When a cryopump warms up, the gas it has stored leaves through a small spring-loaded valve. This part leads the gas out of the pump and forms the valve's seat. Distances are from the seat plane, back toward the pump.

- Pump side: a 304L riser with a 12 mm socket, whose floor is 50 mm back. The joint is permanent and vacuum tight.
- Seal: an FKM O-ring, 10 mm inside with a 2 mm cord. It must stay put while gas blows past.
- A flat-faced poppet, 18.8 mm across, closes on the ring.
- A cap, 25 mm outside with an M20 × 1 inner thread, covers the poppet and holds its spring. Its end must stop firmly 9 mm back, since that sets the spring's force.
- Gas: up to 0.2 bar gauge; otherwise high vacuum inside.
- 300 a year.

The O-ring governs the front face. Its groove is 10.4 mm inside, so the 10 mm ring is stretched on and grips when gas blows past. At 1.55 mm deep it leaves 0.45 mm of cord proud for the poppet to land on.

The bore is 8 mm. That leaves a 1.2 mm lip inside the groove and nearly 2 mm of wall in the 11.9 mm arm that enters the riser's socket.

Outside the groove runs the M20 × 1 thread, 7 mm long, with a 2 mm relief at 18.5 mm behind it so the cap can screw right home. It stops against a 3 mm disc, whose face lies 9 mm back.

Arm, disc and seat are turned from one bar of 304L. That keeps thread and bore in line, and only the joint to the riser needs welding.

CAD program (build123d, mm):

```python
"""Relief body."""

from build123d import *

def steps(z, *lands):
    """Outline [(r, z), ...] of a round piece that starts at z; each land is (diameter, z of its end)."""
    outline = []
    for d, end in lands:
        outline += [(d / 2, z), (d / 2, end)]
        z = end
    return outline


GLAND = 1.55  # depth of a seat for a 2 cord: 22% squeeze
RELIEF_ARM_D = 12
RELIEF_L = 50
RELIEF_BODY_OUT = steps(-RELIEF_L, (RELIEF_ARM_D - 0.1, -12), (40, -9), (18.5, -7), (20, 0))
RELIEF_BODY_IN = steps(-RELIEF_L, (8, 0))
SEAT_GROOVE = (10.4, 15.6)  # the O-ring is stretched on, so it stays while the valve blows


def turned(outside, inside=None):
    for outline, mode in ((outside, Mode.ADD), (inside, Mode.SUBTRACT)):
        if outline:
            with BuildSketch(Plane.XZ) as half:
                Polygon((0, outline[0][1]), *outline, (0, outline[-1][1]), align=None)
            revolve(half.sketch, Axis.Z, mode=mode)


def above(z):
    return Plane.XY.offset(z)


def groove(z, inside, outside, depth):
    with BuildSketch(above(z)) as ring:
        Circle(outside / 2)
        Circle(inside / 2, mode=Mode.SUBTRACT)
    extrude(ring.sketch, depth, mode=Mode.SUBTRACT)


with BuildPart() as body:
    turned(RELIEF_BODY_OUT, RELIEF_BODY_IN)
    groove(0, *SEAT_GROOVE, -GLAND)

result = body.part
```
